Two battery leads, each 8.5 mm over the insulation, pass straight up through the floor of a drone's electronics housing, and this part must keep rain and dust out around them to IP65. The floor is 3 mm thick, with an oval hole of 24.3 × 15.3 mm; the leads stand 11 mm apart on its long axis, evenly about its centre. It is fitted from below, is tugged whenever the battery is unplugged, and can go on the leads before their end lugs do; 500 are needed a year.

The seal has to press on the hole and on both leads at once, so it is a single moulding in EPDM, which stands up to weather. Because it goes on before the lugs, it needs no slits that could leak.

The waist is 0.45 mm larger than the hole all round. Beside each lead, 2.9 mm of free rubber is squeezed into 2.4 mm, which is 17 %. The bores are 8.4 mm, just under the leads, and the squeezed waist tightens them further.

A 2 mm flange, 27.3 × 18.3 mm, stops against the floor's underside. Above the floor a barb stands 0.7 mm over the hole's edge and resists a tug. Its nose tapers to enter the hole. The bores widen to 9.6 mm there, so that the barb can fold inward round the leads as it is pushed through.

The model, in CadQuery:

```python
"""Lead seal. Goes on the main leads before their lugs are crimped"""

import cadquery as cq

HUB_WALL = 3
SEAL = (27.3, 18.3)
SEAL_LIP = 1.5
SEAL_T = 2
LEAD_X = 5.5
SEAL_SQUEEZE, SEAL_BORE, SEAL_BARB, SEAL_RELIEF = 0.45, 8.4, 0.7, 9.6  # 17% squeeze beside each lead; the barb folds into the bores' wide mouths


def seal_radii(grow):
    return SEAL[0] / 2 + grow, SEAL[1] / 2 + grow


def lead_bore(past=1):
    """Each grips its lead in flange and waist, and stands clear of it in the barb."""
    grip, relief, low, high = SEAL_BORE / 2, SEAL_RELIEF / 2, -SEAL_T - 1, HUB_WALL + SEAL_T + past
    return (
        cq.Workplane("XZ")
        .polyline([(0, low), (grip, low), (grip, HUB_WALL - 0.8), (relief, HUB_WALL - 0.1), (relief, high), (0, high)])
        .close()
        .revolve(360, (0, 0, 0), (0, 1, 0))
    )


waist = cq.Workplane("XY").ellipse(*seal_radii(SEAL_SQUEEZE - SEAL_LIP)).extrude(HUB_WALL)
flange = cq.Workplane("XY").workplane(offset=-SEAL_T).ellipse(*seal_radii(0)).extrude(SEAL_T)
barb = (
    cq.Workplane("XY")
    .workplane(offset=HUB_WALL)
    .ellipse(*seal_radii(SEAL_BARB - SEAL_LIP))
    .workplane(offset=0.4)
    .ellipse(*seal_radii(SEAL_BARB - SEAL_LIP))
    .workplane(offset=SEAL_T - 0.4)
    .ellipse(*seal_radii(-0.2 - SEAL_LIP))
    .loft(ruled=True)
)

seal = waist.union(flange).union(barb)
for x in (LEAD_X, -LEAD_X):
    seal = seal.cut(lead_bore().translate((x, 0, 0)))

result = seal
```
